- One of two parallel rails, 160 mm apart, that carry a camera mast, a lidar and two lamps above a robot's electronics.
- Datum: centre of the rear post; distances run forward.
- Below: 20 mm square steel posts at 0 and 360, joined to the rail.
- On top: a steel mast plate from 204 to 460, with the mast's axis at 270; a 20 mm square lamp bar centred at -70.
- Headroom: the cover's underside is 21 mm above the rail's top face, and the lamp bar with its nuts needs all of it. From 334 forward a second cover lies lower: 12 mm above the rail, sloping down to 7 at its front end.
- Load: a side push on the mast of 77 N m, shared by the two rails as 480 N up and 480 N down.
- Dry, under a cover. 300 a year.

I treat the push as one force at the mast's axis, 90 from the front post and 270 from the rear one: 480 x 90 x 270 / 360 = 32 N m. Square tube of 20 x 20 x 2 has a modulus of about 740 mm3, so the stress is 44 MPa. S235 yields at 235, which leaves room for the welds and for rough handling.

Square tube suits this place better than angle or flat bar. It is stiff both ways and in twist, it matches the posts' width, so that they are welded with fillets across front and back and in the groove at its rounded edges along the sides, and its flat top takes plate and bar without packing.

The rail is 540 long, from -90 to 450. That carries it past the lamp bar at the back and under nearly all of the mast plate at the front.

It needs no holes, since everything on it is welded. It is sawn square at both ends and coated with the finished frame.

CAD program (build123d, mm):

```python
"""Frame rail, along x, with its front toward +x. The origin is the middle of the tube, 180 ahead of the rear post's centre; RAIL_X counts from a point 420 ahead of that post."""

import math
from build123d import *

TUBE, TUBE_WALL, TUBE_R = 20, 2, 2.5  # upper frame
RAIL_X = (-510, 30)
RAIL_L = RAIL_X[1] - RAIL_X[0]


def outline(*corners, on=Plane.XY):
    """A sketch through corners (u, v). A third number rounds that corner or, if negative, chamfers it."""
    points, runs = [Vector(c[0], c[1]) for c in corners], []
    for k, corner in enumerate(corners):
        here, size = points[k], corner[2] if len(corner) > 2 else 0
        a, b = (points[k - 1] - here).normalized(), (points[(k + 1) % len(points)] - here).normalized()
        half = math.acos(a.dot(b)) / 2
        back = size / math.tan(half) if size > 0 else -size
        middle = [here + (a + b).normalized() * (size / math.sin(half) - size)] if size > 0 else []
        runs.append([here + a * back, *middle, here + b * back] if size else [here])
    edges = []
    for run, after in zip(runs, runs[1:] + runs[:1]):
        if len(run) > 1:
            edges.append(Edge.make_three_point_arc(*run) if len(run) == 3 else Edge.make_line(*run))
        if (after[0] - run[-1]).length > 1e-6:
            edges.append(Edge.make_line(run[-1], after[0]))
    face = Face(Wire(edges))
    return on * (face if face.normal_at().Z > 0 else -face)


def section(*corners):
    """Half the section of a round piece, as (diameter, z)."""
    return outline(*[(c[0] / 2, *c[1:]) for c in corners], on=Plane.XZ)


def facing(at, way, x_dir=None):
    """The place at a point whose z points that way."""
    return Plane(at, x_dir=x_dir, z_dir=way).location


def minus(way):
    return tuple(-Vector(way))


PITCH = {2: 0.4, 3: 0.5, 4: 0.7, 5: 0.8, 6: 1, 8: 1.25, 12: 1.75}


def holes(bores):
    """Drills, taps and countersinks the piece that is being built."""
    for d, depth, thread, sink in sorted({(b.d, b.depth, b.thread, b.sink) for b in bores}):
        core = d - PITCH[d] if thread else d
        mouth = [(sink + 1, 0.5), (d, (d - sink) / 2)] if sink else [(d, 0.5)]
        step = [(d, -thread), (core, -thread)] if 0 < thread < depth - 0.01 else []
        shape = section((0, 0.5), *mouth, *step, (core if step else d, -depth), (0, -depth - 0.3 * core))
        with Locations(*[facing(b.at, minus(b.along)) for b in bores if (b.d, b.depth, b.thread, b.sink) == (d, depth, thread, sink)]):
            add(Solid.revolve(shape, 360, Axis.Z), mode=Mode.SUBTRACT)


length = RAIL_L
bores = ()

with BuildPart() as tube:
    with BuildSketch(Plane.YZ):
        RectangleRounded(TUBE, TUBE, TUBE_R)
        RectangleRounded(TUBE - 2 * TUBE_WALL, TUBE - 2 * TUBE_WALL, TUBE_R - TUBE_WALL, mode=Mode.SUBTRACT)
    extrude(amount=length / 2, both=True)
    holes(bores)

result = tube.part
```
